The battery, circuit board, controllers and receiver of a small combat robot sit on one carrier, which must survive hard shocks. Three a year.

Datum: the wheel axis's middle; x left, y rearward, z up. The floor is at z −28, with 3 mm thread-forming screws that reach 10 mm up from it at (−19.5, −24.5), (±19.5, 24), (19.5, −8), (52, −9), (37.5, −62.6). Its vents, each 18 × 20, at (±40, 0), (−15, −42) and (35.5, −38.5), must stay open. The side walls are at x ±57.5. The lid is at z 21.6.

- Battery 30 × 58 × 24 at (0, 5.5), on a 2 mm pad, under a 16 mm strap; it lifts straight out.
- Circuit board 38 × 44 × 1.6 at (37.5, −37), underside z −22.5; 2.2 mm thread-forming screws, reachable only at (22, −18.5) and (48, −18.5).
- Controllers, taped down: 24 × 6.5 at (±41.5, 17.5), 7.5 × 36 at (−22.2, −2).
- Receiver 25 × 17 at (−43, 33.5), taped.

A 28 mm motor spins about y −43, z −10.2; its shell turns from x −29.3 to its end at x −2.8, and its leads come out beside the shell, at x −31. It shifts 1.5 mm, and wires must not touch it.

Bays, bosses, a groove and a hood in one piece would need many setups or a mould. Sintered nylon powder prints them without supports, and is tough enough for shocks.

The base is only 1 mm thick, with 4 mm high ribs, and windows under the board, the battery and the receiver save mass. The base keeps clear of the floor's vents. The battery's bay has 1.5 mm walls, 12 mm high, because it holds the heaviest item. The strap passes under its bed and through slots in both walls. The controllers and the receiver get low walls, since tape holds them. Each bay is 0.3 mm larger all round than its part.

The board's front edge slides into a groove, so screws are needed only at the rear, where two posts stand.

The hood curves over the motor with a 2.5 mm gap. After the motor's 1.5 mm shift, 1 mm is left. It has an end wall and is open to the front. It starts at x −29.5, 0.2 mm beyond the spinning shell: from x −28, it would leave 1.3 mm of the shell bare beside the motor's leads.

Six bosses, 11 mm high, take the floor screws.

The model, in build123d:

```python
"""Tray. Holds battery, board, controllers and receiver, and hoods the weapon motor."""

import math
from build123d import *

def sin(degrees):
    return math.sin(math.radians(degrees))


def cos(degrees):
    return math.cos(math.radians(degrees))


def along(start, angle, distance):
    """The point that lies that far from start, at that angle."""
    return (start[0] + distance * cos(angle), start[1] + distance * sin(angle))


PILOT = 2.3
SMALL_PILOT = 1.7
DECK = 24
BELLY = -28
PILOT_DEPTH = 11
BOSS_R = 3.2
AXLE = (-114.5, 14)
BELT_SPAN, BELT_DIP = 75.5, 18.7
MOTOR = along(AXLE, -BELT_DIP, BELT_SPAN)
MOTOR_D = 28
TRAY_T, TRAY_FIT, TRAY_X, POST_R = 1, 0.3, 57, 2.6
TRAY_TOP = BELLY + TRAY_T
BATTERY = (30, 58, 24)
BATTERY_Y = 5.5
BED_Z = -25
BAY_H = 12
BAY_T = 1.5
STRAP_W = 16
HOOD_R, HOOD_X = MOTOR_D / 2 + 2.5, (-29.5, 1)  # it starts between the motor's leads and the spinning shell
TRAY_SCREWS = [(-19.5, -24.5), (-19.5, 24), (19.5, 24), (19.5, -8), (52, -9), (37.5, -62.6)]
TRAY_RIBS, RIB_H = [((-41, 41), (21.1, 22.9)), ((18.5, 20.3), (-59, -8)), ((50.2, 52), (-59, -9)), ((18.5, 52), (-22, -20.2))], 4  # across, along
CLIP_LIP, CLIP_BACK = 1.5, 1.8
BOARD, BOARD_AT, BOARD_T = (38, 44), (37.5, -37, -22.5), 1.6
BOARD_HOLES = [(-15.5, 18.5), (10.5, 18.5)]  # where a driver reaches them from above; the front edge lies in a groove
DRIVE_ESC = (24, 6.5, 13)
DRIVE_ESC_AT = (41.5, 17.5)
WEAPON_ESC = (36, 7.5, 19)
WEAPON_ESC_AT = (-22.2, -2)
RECEIVER = (25, 17, 8)
RECEIVER_AT = (-43, 33.5)
BASE = (Align.CENTER, Align.CENTER, Align.MIN)


def outline(corners):
    """A polygon; a third number rounds that corner."""
    with BuildSketch(mode=Mode.PRIVATE) as shape:
        points = [c[:2] for c in corners]
        clockwise = sum(a[0] * b[1] - a[1] * b[0] for a, b in zip(points, points[1:] + points[:1])) < 0
        Polygon(*(points[::-1] if clockwise else points), align=None)
        for corner in corners:
            if len(corner) > 2 and corner[2]:
                fillet(shape.vertices().sort_by_distance((*corner[:2], 0))[0], corner[2])
    return shape.sketch


def rounded(corners, radius):
    return outline([(*corner, radius) for corner in corners])


def panel(across, up, radius):
    return rounded([(across[0], up[0]), (across[1], up[0]), (across[1], up[1]), (across[0], up[1])], radius)


ESC_BAYS = [((i * DRIVE_ESC_AT[0], DRIVE_ESC_AT[1]), DRIVE_ESC[:2]) for i in (-1, 1)] + [(WEAPON_ESC_AT, WEAPON_ESC[1::-1]), (RECEIVER_AT, RECEIVER[:2])]
BOARD_POSTS = [(BOARD_AT[0] + x, BOARD_AT[1] + y) for x, y in BOARD_HOLES]
BOARD_LEFT, BOARD_FRONT = BOARD_AT[0] - BOARD[0] / 2, BOARD_AT[1] - BOARD[1] / 2
TRAY_OUTLINE = [(HOOD_X[0], -28), (BOARD_LEFT, -28, 4), (BOARD_LEFT, BOARD_FRONT), (53, BOARD_FRONT), (53, -9), (49, -9), (49, -15, 2), (29, -15, 6), (29, 12, 6), (TRAY_X, 12), (TRAY_X, 23),
                (29, 23), (17, 36), (-29, 36), (-29, 43.6), (-TRAY_X, 43.6), (-TRAY_X, 12), (HOOD_X[0], 12, 3)]
TRAY_WINDOWS = [((22, 48.5), (-55, -22)), ((-12, 12), (-20.5, -6.5)), ((-12, 12), (17.5, 31.5)), ((-51, -35), (29, 38))]

back, lip, groove = BOARD_FRONT - TRAY_FIT, BOARD_FRONT + CLIP_LIP, BOARD_AT[2] + BOARD_T + TRAY_FIT
with BuildPart() as tray:
    extrude(Pos(0, 0, BELLY) * outline(TRAY_OUTLINE), TRAY_T)
    for across, down in TRAY_RIBS:
        extrude(Pos(0, 0, BELLY) * panel(across, down, 0), RIB_H)
    for at, (length, width), height, wall, bed in [((0, BATTERY_Y), BATTERY[:2], BAY_H, BAY_T, BED_Z), *[(*bay, 4, TRAY_T, TRAY_TOP) for bay in ESC_BAYS]]:
        with Locations((*at, BELLY)):
            Box(length + 2 * (TRAY_FIT + wall), width + 2 * (TRAY_FIT + wall), height, align=BASE)
        with Locations((*at, bed)):
            Box(length + 2 * TRAY_FIT, width + 2 * TRAY_FIT, height, align=BASE, mode=Mode.SUBTRACT)
    with BuildSketch(Plane.YZ.offset(HOOD_X[0])):  # the hood
        with Locations(MOTOR):
            Circle(HOOD_R + TRAY_T)
        add(panel((MOTOR[0], MOTOR[0] + HOOD_R + TRAY_T), (BELLY, MOTOR[1]), 0))
        add(panel((MOTOR[0] - 10, 0), (BELLY, DECK), 0), mode=Mode.INTERSECT)
    extrude(amount=HOOD_X[1] - HOOD_X[0])
    with BuildSketch(Plane.YZ.offset(HOOD_X[0])):
        with Locations(MOTOR):
            Circle(HOOD_R)
        add(panel((MOTOR[0] - HOOD_R, MOTOR[0] + HOOD_R), (BELLY, MOTOR[1]), 0))
    extrude(amount=HOOD_X[1] - HOOD_X[0] - TRAY_T, mode=Mode.SUBTRACT)
    for across, down in TRAY_WINDOWS:
        extrude(Pos(0, 0, BELLY) * panel(across, down, 3), BED_Z - BELLY, mode=Mode.SUBTRACT)
    with Locations((0, BATTERY_Y, BELLY)):  # the strap's way
        Box(BATTERY[0], STRAP_W + 2, TRAY_T + TRAY_FIT, align=BASE, mode=Mode.SUBTRACT)
        with GridLocations(BATTERY[0] + TRAY_FIT + BAY_T, 0, 2, 1):
            Box(TRAY_FIT + BAY_T, STRAP_W + 2, BAY_H, align=BASE, mode=Mode.SUBTRACT)
    with BuildSketch(Plane.YZ.offset(BOARD_LEFT)):  # the board's groove
        add(panel((back - CLIP_BACK, lip), (BELLY, groove + CLIP_LIP), 0))
        add(panel((back, lip), (BOARD_AT[2], groove), 0), mode=Mode.SUBTRACT)
    extrude(amount=BOARD[0])
    with Locations(*[(*at, BELLY) for at in TRAY_SCREWS]):
        Cylinder(BOSS_R, PILOT_DEPTH, align=BASE)
        Cylinder(PILOT / 2, PILOT_DEPTH, align=BASE, mode=Mode.SUBTRACT)
    with Locations(*[(*at, BELLY) for at in BOARD_POSTS]):
        Cylinder(POST_R, BOARD_AT[2] - BELLY, align=BASE)
        Cylinder(SMALL_PILOT / 2, BOARD_AT[2] - BELLY, align=BASE, mode=Mode.SUBTRACT)

result = tray.part
```
